At each end of a magnet rotor a ring has to stop the magnets from creeping along the core and offer metal that can be drilled away to balance the rotor, which weighs about 0.35 kg and turns at 3,000 rpm, at times 6,000. It sits on a ground 16.03 mm shaft against a 24 mm core; the magnets fill the space from there out to 14.5 mm radius, and the stationary parts round it leave a 30 mm bore. Two per motor, 10,000 a year.

A steel ring would lead the magnets' field round their ends and waste part of it, so this one is brass. C360 also turns and drills cleanly.

The outside is 28 mm. That backs nearly the whole end of each magnet and still leaves 1 mm to the stationary bore. The 16 mm bore gives 0.03 mm of interference on the shaft, so the ring needs no other fastening.

It is 3 mm wide with 6 mm of metal between bore and rim. A 2 mm hole drilled 4 mm into the rim removes 0.11 g at about 12 mm radius, or 1.3 g mm. Grade G6.3 counts at the highest speed, and at 6,000 rpm it allows this rotor about 3.5 g mm in all, so a few such holes make a useful correction.

Rim and bore are turned in one chucking, so that the ring adds little imbalance of its own.

The model, in build123d:

```python
"""Balance ring. One at each end stops the magnets. Their rims are drilled to balance the rotor to G6.3; those holes differ from rotor to rotor and are left out"""

import math
from collections import namedtuple
from build123d import *

EDGE, RAMP = 0.4, 0.3  # lead-in chamfer; a lower step than RAMP is all chamfer
Ring = namedtuple("Ring", "bore outside width")
CORE_BORE = 16
BALANCE_RING = Ring(CORE_BORE, 28, 3)


def stepped(z, *steps, bore=False, edge=EDGE):
    """Corners (diameter, z) of a shaft or bore that rises from z by steps (diameter, up to); each outer edge is chamfered."""
    way, corners = -1 if bore else 1, []
    for k, (d, top) in enumerate(steps):
        below, above = (way * (d - steps[n][0]) / 2 if 0 <= n < len(steps) else math.inf for n in (k - 1, k + 1))
        low, high = (0 if not d else step if step < RAMP else min(edge, step / 2, (top - z) / 3) for step in (below, above))
        corners += [(d - 2 * way * low, z), (d, z + low)] if low > 0 else [(d, z)]
        corners += [(d, top - high), (d - 2 * way * high, top)] if high > 0 else [(d, top)]
        z = top
    return [corner for k, corner in enumerate(corners) if k == 0 or math.dist(corner, corners[k - 1]) > 1e-6]


def half_section(outside, bore=None):
    """The sketch that is revolved into a turned piece."""
    inside = bore or [(0, outside[0][1]), (0, outside[-1][1])]
    with BuildSketch(Plane.XZ) as section:
        Polygon(*[(d / 2, z) for d, z in outside + inside[::-1]], align=None)
    return section.sketch


BALANCE_OUTSIDE = stepped(0, (BALANCE_RING.outside, BALANCE_RING.width), edge=0.3)
BALANCE_BORE = stepped(0, (BALANCE_RING.bore, BALANCE_RING.width), bore=True, edge=0.3)

with BuildPart() as ring:
    revolve(half_section(BALANCE_OUTSIDE, BALANCE_BORE), Axis.Z)

result = ring.part
```
